When a welding robot's torch bracket is taken off and put back, the wire's tip must return to its place. This ring centres the bracket's 10 mm thick aluminium foot on the robot's steel tool flange.

From the face where foot and flange meet, the flange has a recess 31.5 mm across and 6 mm deep, and the foot has a 25 mm bore right through. The ring stays in the foot for good. Four M6 screws and a 6 mm dowel carry load and angle, so the ring only locates. A 4 mm sensor cable comes out of the flange on the axis and passes through, held by a slit rubber bush made for a 12 mm hole. Bracket changes are frequent and the air is gritty. One per robot makes 100 a year.

Two diameters that must be concentric, and a hole on the same axis, make this a turned part. C45, blackened, stands up to repeated entry into a steel flange better than a spigot turned on the aluminium foot, which could also stay a flat plate.

The 25 mm end is made 0.04 mm oversize and pressed through the full 10 mm of the foot. The larger end's shoulder comes up against the foot's face and stops it.

That larger end is 31.46 mm across, which leaves 0.04 mm of play in the recess, so the bracket returns within 0.02 mm of centre. It is 5 mm long in a 6 mm recess; foot and flange therefore meet face to face, and a little grit at the bottom does no harm. A 0.4 mm chamfer leads it in.

The bore is 12 mm for the bush, with 1 mm chamfers so that neither end cuts the cable.

The model, in build123d:

```python
"""Centring ring. The bracket's spigot, for the flange's recess."""

import math
from build123d import *

FLANGE_RECESS = (31.5, 6)
LINER_BORE = 12
BRACKET_FOOT = 10
CENTRING_SEAT = 25
FIT = 0.04  # play of a pilot in its seat, taken off the pilot
GRIP = 0.04  # interference of a pressed tube or ring
LEAD = 0.4  # lead-in chamfer


def outline(*corners):
    """A face through corners (x, y) or (x, y, radius)."""
    ends, edges = [], []
    for before, here, after in zip(corners[-1:] + corners[:-1], corners, corners[1:] + corners[:1]):
        p = Vector(*here[:2])
        a, b = (Vector(*before[:2]) - p).normalized(), (Vector(*after[:2]) - p).normalized()
        r, half = here[2] if len(here) > 2 else 0, math.acos(max(-1, min(1, a.dot(b)))) / 2
        ends.append((p + a * (r / math.tan(half)), p + (a + b).normalized() * (r / math.sin(half) - r), p + b * (r / math.tan(half))) if r else (p,))
    for here, after in zip(ends, ends[1:] + ends[:1]):
        if len(here) > 1:
            edges.append(Edge.make_three_point_arc(*here))
        if (after[0] - here[-1]).length > 1e-6:
            edges.append(Edge.make_line(here[-1], after[0]))
    return Face(Wire(edges))


def turned(*profile, at=Location(), mode=Mode.ADD):
    """Revolves a profile of (radius, height) about the z axis of at."""
    revolve(at * (Plane.XZ * outline(*profile)), Axis.Z.located(at), mode=mode)


bore, pilot, seat, low, top = LINER_BORE / 2, (FLANGE_RECESS[0] - FIT) / 2, (CENTRING_SEAT + GRIP) / 2, 1 - FLANGE_RECESS[1], BRACKET_FOOT
with BuildPart() as spigot:
    turned((bore + 1, low), (pilot - LEAD, low), (pilot, low + LEAD), (pilot, 0), (seat, 0), (seat, top - LEAD), (seat - LEAD, top), (bore + 1, top), (bore, top - 1), (bore, low + 1))

result = spigot.part
```
